This is the pressure shell of a DN 50, 16 bar check valve, clamped between pipe flanges. Distances run from the outlet face and the pipe's axis.

- Length 54 mm; raised flange faces 102 mm across; four M16 bolts on a 125 mm circle must centre it. They are tightened to 60 N·m on rubber gaskets.
- Two 5 mm cross pins, 73 mm long, at 14 and 30 mm.
- A screwed plug at each pin end: M8 × 1, 9.5 mm shank, 12 mm collar seating 46.5 mm from the axis, O-ring 6.1 × 1.6 on a 6.4 mm neck.
- Finished bore 58.5 mm, for domed washers on the hinge pin.
- A 55 mm rubber seat on a wall at 40.65 mm, round two D-shaped ports: 46 mm circle, 12 mm bar.
- Shut plates press on the wall with 1,900 N each; shell test 24 bar.
- A 25 × 35 mm label and a flow arrow.
- Water, −10 to 110 °C; at most 1.4 kg; 4,000 a year.

The clamping load bends the rims, so the body is ductile iron. Sand casting round a core forms the spool, and only working faces are machined.

The rims grow from 5 mm at the edge to 9 mm at the waist, where bending peaks. The inlet rim is 107 mm across, inside the 109 mm between the bolts. The waist is 68 mm, leaving 4.5 mm of wall: 2.4 × 29.5 / 4.5 = 16 MPa under test.

Two ribs 24 mm wide carry the plugs, with 5.5 mm of iron on each flank of the 13 mm counterbores. Pin holes are 5.2 mm, since they are drilled from both sides. Each gland is a 12° cone that leads the O-ring in.

The bore is turned to 59 mm, for 0.25 mm of paint all round. The ports flare toward the inlet as cast, and their throats are milled to size. The bar stays 13.35 mm deep to carry the plates. Pads on the waist hold the label's recess and the raised arrow.

The model, in CadQuery:

```python
"""Body."""

from math import hypot, radians, tan
import cadquery as cq

LENGTH = 54  # face to face, EN 558 series 50
INLET_RIM_D = 107  # fits inside four M16 bolts on the 125 circle of EN 1092-2
OUTLET_RIM_D = 102  # the raised face of an EN 1092-1 flange
RIM_T, RIM_ROOT_T = 5, 9  # the rims thicken toward the waist; rubber gaskets, with the flange bolts at 60 N m, put 255 MPa in their roots
RIM_BEVEL, DRAFT = 0.5, 4
WAIST_D, BORE = 68, 59
RIB_W = 24  # a second rib carries the lower plugs
PAD_X, PAD_H, PAD_R = 36, 48, 4
RECESS_W, RECESS_H, RECESS_R, RECESS_DEPTH = 29, 39, 3, 1
ARROW_L, ARROW_W, ARROW_H = 24, 12, 1  # the flow arrow of EN 19, on a pad opposite the label's
ROOT_R, EDGE_R, FACE_EDGE_R = 3, 1.5, 1
STOCK = 2  # on the faces of the casting that are machined
PORT_D, BAR_W, PORT_R, PORT_FLARE = 46, 12, 5.5, 15  # two ports with milled throats and cast mouths
WALL_R = 0.8  # between bore and seat wall
STOP_Y, HINGE_Y = 14, 30
AXIS_Z = INLET_RIM_D / 2
COUNTERBORE_D, PLUG_Z = 13, 46.5  # the collar seats this far from the pipe's axis
THREAD_D = 8
THREAD_PITCH = 1
TAP_DEPTH, TAP_DRILL_DEPTH, DRILL_ANGLE = 11.1, 12.7, 118
TAP_DRILL = THREAD_D - THREAD_PITCH
GLAND_D, GLAND_DEPTH, GLAND_ANGLE = 9.1, 1.8, 12  # a cone that leads the O-ring in and squeezes it against the neck
GLAND_FOOT_D = GLAND_D - 2 * GLAND_DEPTH * tan(radians(GLAND_ANGLE))
PIN_HOLE = 5.2
PLATE_BACK = 6.5
PLATE_T = 3
PLATE_FACE = PLATE_BACK + PLATE_T
SEAT_T = 1
BEAD_H = 0.15
WALL_Y = HINGE_Y + PLATE_FACE + BEAD_H + SEAT_T  # the shut plate lies on the bead's crest, its lugs centred on the pin


def across(y):
    """The plane square to the pipe at y, facing the outlet."""
    return cq.Workplane("XZ", origin=(0, y, 0))


def port_outline(grow):
    """Both D-shaped ports at the seat wall, grown all round."""
    return (
        cq.Sketch()
        .circle(PORT_D / 2 + grow)
        .rect(BAR_W - 2 * grow, BORE, mode="s")
        .clean()
        .vertices(cq.selectors.BoxSelector((-BAR_W, -BORE, -1), (BAR_W, BORE, 1)))
        .fillet(PORT_R + grow)
    )


def cored_ports():
    """The ports as cast: they widen from the seat wall, where they have stock, to the inlet."""
    mouth = port_outline((LENGTH + STOCK - WALL_Y) * tan(radians(PORT_FLARE)) - STOCK)
    return across(LENGTH + STOCK).placeSketch(mouth).extrude(LENGTH - WALL_Y + 2 * STOCK, taper=PORT_FLARE)


def rim_section(d, face_y, inward, over):
    """Half the section of a cast rim, its inner side tapered, reaching past its finished diameter."""
    outside, edge, r = face_y - inward * STOCK, face_y + inward * RIM_T, d / 2 + over
    slope = inward * 2 * (RIM_ROOT_T - RIM_T) / (d - WAIST_D)
    return [(0, outside), (r, outside), (r, edge - over * slope), (0, edge + d / 2 * slope)]


def rim_root(y0, y1):
    """Selects the edges between y0 and y1 where a rim meets the waist, inside the rim's own edge."""
    r = INLET_RIM_D / 2 + 1
    return cq.selectors.BoxSelector((-r, y0, -r), (r, y1, r), boundingbox=True)


def on_crown(edge):
    """Whether an edge borders the crowns of the outlet rim and ribs, between the end faces."""
    p = edge.positionAt(0.5)
    return hypot(p.x, p.z) > OUTLET_RIM_D / 2 - 0.01 and RIM_T - 1 < p.y < LENGTH - 1


def make_casting():
    """The outside of the body as cast; it parts at x = 0."""
    # waist with pads and plug ribs
    root = PAD_H / 2 + PAD_X * tan(radians(DRAFT))
    pads = [
        (PAD_X, PAD_H / 2),
        (0, root),
        (-PAD_X, PAD_H / 2),
        (-PAD_X, -PAD_H / 2),
        (0, -root),
        (PAD_X, -PAD_H / 2),
        (PAD_X, PAD_H / 2),
    ]
    waist = (
        cq.Sketch()
        .polygon(pads)
        .circle(WAIST_D / 2)
        .rect(RIB_W, INLET_RIM_D)
        .clean()
        .vertices()
        .fillet(PAD_R)
    )
    casting = across(LENGTH).placeSketch(waist).extrude(LENGTH)

    # outlet rim, flush with the crowns of the ribs
    outlet_rim = (
        cq.Workplane("XY")
        .polyline(rim_section(OUTLET_RIM_D, 0, 1, 4 * ROOT_R))
        .close()
        .revolve(360, (0, 0, 0), (0, 1, 0))
    )
    casting = casting.union(outlet_rim).edges(rim_root(0, LENGTH / 2)).fillet(ROOT_R)
    casting = casting.intersect(across(0).circle(OUTLET_RIM_D / 2).extrude(1.5 * LENGTH, both=True))
    casting = casting.edges().filter(on_crown).fillet(EDGE_R)

    # inlet rim
    inlet_rim = (
        cq.Workplane("XY")
        .polyline(rim_section(INLET_RIM_D, LENGTH, -1, STOCK))
        .close()
        .revolve(360, (0, 0, 0), (0, 1, 0))
    )
    casting = casting.union(inlet_rim).edges(rim_root(LENGTH / 2, LENGTH)).fillet(ROOT_R)

    # recess for the label
    recess = (
        cq.Workplane("YZ", origin=(PAD_X, LENGTH / 2, 0))
        .placeSketch(cq.Sketch().rect(RECESS_W, RECESS_H).vertices().fillet(RECESS_R))
        .extrude(-RECESS_DEPTH, taper=45)
    )

    # flow arrow
    arrow = (
        cq.Workplane("YZ", origin=(-PAD_X, LENGTH / 2, 0))
        .polyline([(-ARROW_L / 2, 0), (0, -ARROW_W / 2), (0, ARROW_W / 2)])
        .close()
        .extrude(-ARROW_H, taper=30)
        .moveTo(ARROW_L / 6, 0)
        .rect(ARROW_L * 2 / 3, ARROW_W / 3)  # the shaft starts inside the head
        .extrude(-ARROW_H, taper=30)
    )
    return casting.cut(recess).union(arrow)


def pin_holes(y):
    """Counterbore, O-ring gland, thread and pin hole at each end of a pin."""
    gland_z = PLUG_Z - GLAND_DEPTH
    drill_z = PLUG_Z - TAP_DRILL_DEPTH
    tip = (TAP_DRILL - PIN_HOLE) / 2 / tan(radians(DRILL_ANGLE / 2))
    section = [
        (0, AXIS_Z),
        (COUNTERBORE_D / 2, AXIS_Z),
        (COUNTERBORE_D / 2, PLUG_Z),
        (GLAND_D / 2, PLUG_Z),
        (GLAND_FOOT_D / 2, gland_z),
        (THREAD_D / 2, gland_z - (GLAND_FOOT_D - THREAD_D) / 2),
        (THREAD_D / 2, PLUG_Z - TAP_DEPTH),
        (TAP_DRILL / 2, PLUG_Z - TAP_DEPTH),
        (TAP_DRILL / 2, drill_z),
        (PIN_HOLE / 2, drill_z - tip),
        (PIN_HOLE / 2, drill_z - BORE / 2),
        (0, drill_z - BORE / 2),
    ]
    return across(y).polyline(section).close().revolve(360, (0, 0, 0), (0, 1, 0)).mirror("XY", union=True)


body = make_casting()

# inlet face and centring rim
r, y, run = INLET_RIM_D / 2, LENGTH - RIM_T + RIM_BEVEL, 2 * RIM_BEVEL
cut = (
    cq.Sketch()
    .polygon([
        (0, LENGTH),
        (r, LENGTH),
        (r, y),
        (r - run, y - run),
        (2 * r, y - run),
        (0, 2 * LENGTH),
        (0, LENGTH),
    ])
    .vertices(cq.selectors.BoxSelector((r - run / 2, 0, -1), (r + run / 2, 2 * LENGTH, 1)))
    .fillet(EDGE_R)
)
body = body.cut(cq.Workplane("XY").placeSketch(cut).revolve(360, (0, 0, 0), (0, 1, 0)))

# outlet face and bore
body = (
    body.cut(across(0).circle(INLET_RIM_D).extrude(2 * STOCK))
    .cut(across(0).circle(BORE / 2).extrude(-WALL_Y))
    .edges("<Y")
    .fillet(FACE_EDGE_R)
    .edges(cq.selectors.NearestToPointSelector((0, WALL_Y, 0)))
    .fillet(WALL_R)
)

# ports on each side of the cross bar, and their milled throats
body = body.cut(cored_ports())
body = body.cut(across(LENGTH).placeSketch(port_outline(0)).extrude(LENGTH - WALL_Y))

# pin holes: counterbore, O-ring gland and thread at each end
for pin_y in (STOP_Y, HINGE_Y):
    body = body.cut(pin_holes(pin_y))

result = body
```
